- Joins a servo's output to the next link of a small robot arm, holding the servo on both faces.
- Datum: the servo's axis, along y; the link lies toward +x, mm.
- Output discs: 20.5 across, faces at y 19 (driven) and y -19 (idle). Each has eight M2 threads on an 8 radius, every 45° from x. An 8 mm pilot stands 2 out of the driven face and 1 out of the idle one.
- The servo is already mounted, so the fork must slide on along x.
- The servo's short end swings on an 18.2 radius inside the fork.
- The link's face is at x 30, with M2.5 holes at y ±11, z ±8.
- Torque: 3.8 N·m at stall, through the driven disc.
- 30 a year.

A U bent from 2 mm 5052-H32 does this in one piece, cut flat with all its holes, then bent twice and anodised black. Milling it from solid would waste most of the block.

The cheeks are 38.3 mm apart for 38 mm of servo. The 0.3 mm is all on the idle side, so the driven face locates the joint and the fork still slides on. An open slot, 8.4 mm wide, passes the driven pilot. The idle cheek ends at x 2, with a shallow notch of 4.2 radius for its pilot.

The web's inner face is 28 mm from the axis. That leaves 9.8 mm beyond the servo's short end, room for screw heads.

Three M2 screws hold each cheek. On the driven side two of them sit 16 mm apart, so at stall each takes at most 3.8 / 0.016 = 237 N. The strip beside the slot is 7.8 mm wide, less a 2.4 mm hole: 10.8 mm² and 22 MPa. The sheet yields near 190 MPa.

The web is worked much harder, since all the torque enters it from the driven cheek. Half its height is pulled off the link with 237 N, 6.65 mm beyond the edge of the 4.7 mm screw heads: 1576 N·mm on a section of 12 x 2 mm, or 197 MPa if the cheek gave no support. That is yield, but only at the skin, and the cheek is held flat on the disc and takes part of the bending. So the web holds a stall with little to spare, and sets the fork's limit.

CAD program (build123d, mm):

```python
"""Fork. Spans a servo's horn (+y) and idler (-y); its origin is on their axis and its web at +x."""

import math
from build123d import *

CLEAR = {2: 2.4, 2.5: 2.9, 3: 3.4, 4: 4.5, 6: 6.6}  # ISO 273 medium
SEAT_PLAY = 0.3  # across every fork and seat that spans a servo, all on one side; the other side locates
HORN_FACE = 19
HORN_HOLE_R = 8  # eight M2
SHEET_T, BEND_R = 2, 2
FORK_REACH, FORK_W = 30, 24
FORK_HORN_SCREWS, FORK_IDLER_SCREWS = (-90, 0, 90), (-45, 0, 45)
FORK_HORN_END, FORK_IDLER_END, FORK_NOTCH_D = -4, 2, 8.4
WEB_HOLES = [(y, z) for z in (-8, 8) for y in (-11, 11)]  # M2.5, on the servo's 22 mm pitch
UP = (0, 0, 1)
FORE = (1, 0, 0)
HIGH = (Align.CENTER, Align.CENTER, Align.MAX)


def polar(r, angle):
    return r * math.cos(math.radians(angle)), r * math.sin(math.radians(angle))


def seat(point, way=UP):
    """A place on a face, with z pointing out of it."""
    return Location(Plane(point, z_dir=way))


def boss(places, d, depth, mode=Mode.ADD):
    with Locations(*places):
        Cylinder(d / 2, depth, align=HIGH, mode=mode)


def bore(places, d, depth):
    boss(places, d, depth, Mode.SUBTRACT)


def channel(plane, inside, legs, width):
    """A U bent from sheet: the web's outer face on the plane's x axis, the legs rising along its y."""
    for wide, floor, radius, mode in ((inside + 2 * SHEET_T, 0, BEND_R + SHEET_T, Mode.ADD), (inside, SHEET_T, BEND_R, Mode.SUBTRACT)):
        with BuildSketch(plane) as section:
            with Locations((0, floor)):
                Rectangle(wide, legs - floor, align=(Align.CENTER, Align.MIN))
            fillet(section.vertices().group_by(Axis.Y)[0], radius)
        extrude(section.sketch, amount=width / 2, both=True, mode=mode)


def fork_cheek(end):
    """A cheek's outline from its open end to the web, with x toward the web."""
    with BuildSketch() as outline:
        with Locations((end, 0)):
            Rectangle(FORK_REACH - end, FORK_W, align=(Align.MIN, Align.CENTER))
        fillet(outline.vertices().group_by(Axis.X)[0], 4)
        Circle(FORK_NOTCH_D / 2, mode=Mode.SUBTRACT)
        Rectangle(FORK_W, FORK_NOTCH_D, align=(Align.MAX, Align.CENTER), mode=Mode.SUBTRACT)
    return outline.sketch


FORK_CHEEKS = {-1: (FORK_IDLER_END, FORK_IDLER_SCREWS), 1: (FORK_HORN_END, FORK_HORN_SCREWS)}


def seat_side(s, half):
    """Where a cheek lies on the side s of a servo: hard on it toward +y, and with all the play toward -y."""
    return s * half - (s < 0) * SEAT_PLAY


def fork_screws(s):
    return [seat((x, seat_side(s, HORN_FACE + SHEET_T), z), (0, s, 0)) for x, z in (polar(HORN_HOLE_R, a) for a in FORK_CHEEKS[s][1])]


def web_seats(x, way):
    return [seat((x, y, z), way) for y, z in WEB_HOLES]


with BuildPart() as fork:
    channel(Plane((FORK_REACH, -SEAT_PLAY / 2, 0), x_dir=(0, 1, 0), z_dir=UP), 2 * HORN_FACE + SEAT_PLAY, FORK_REACH - FORK_HORN_END, FORK_W)
    with BuildPart(mode=Mode.INTERSECT):
        for s, (end, _) in FORK_CHEEKS.items():
            extrude(Plane.XZ * fork_cheek(end), amount=HORN_FACE + SHEET_T + SEAT_PLAY, dir=(0, s, 0))
    bore(fork_screws(-1) + fork_screws(1), CLEAR[2], SHEET_T)
    bore(web_seats(FORK_REACH, FORE), CLEAR[2.5], SHEET_T)

result = fork.part
```
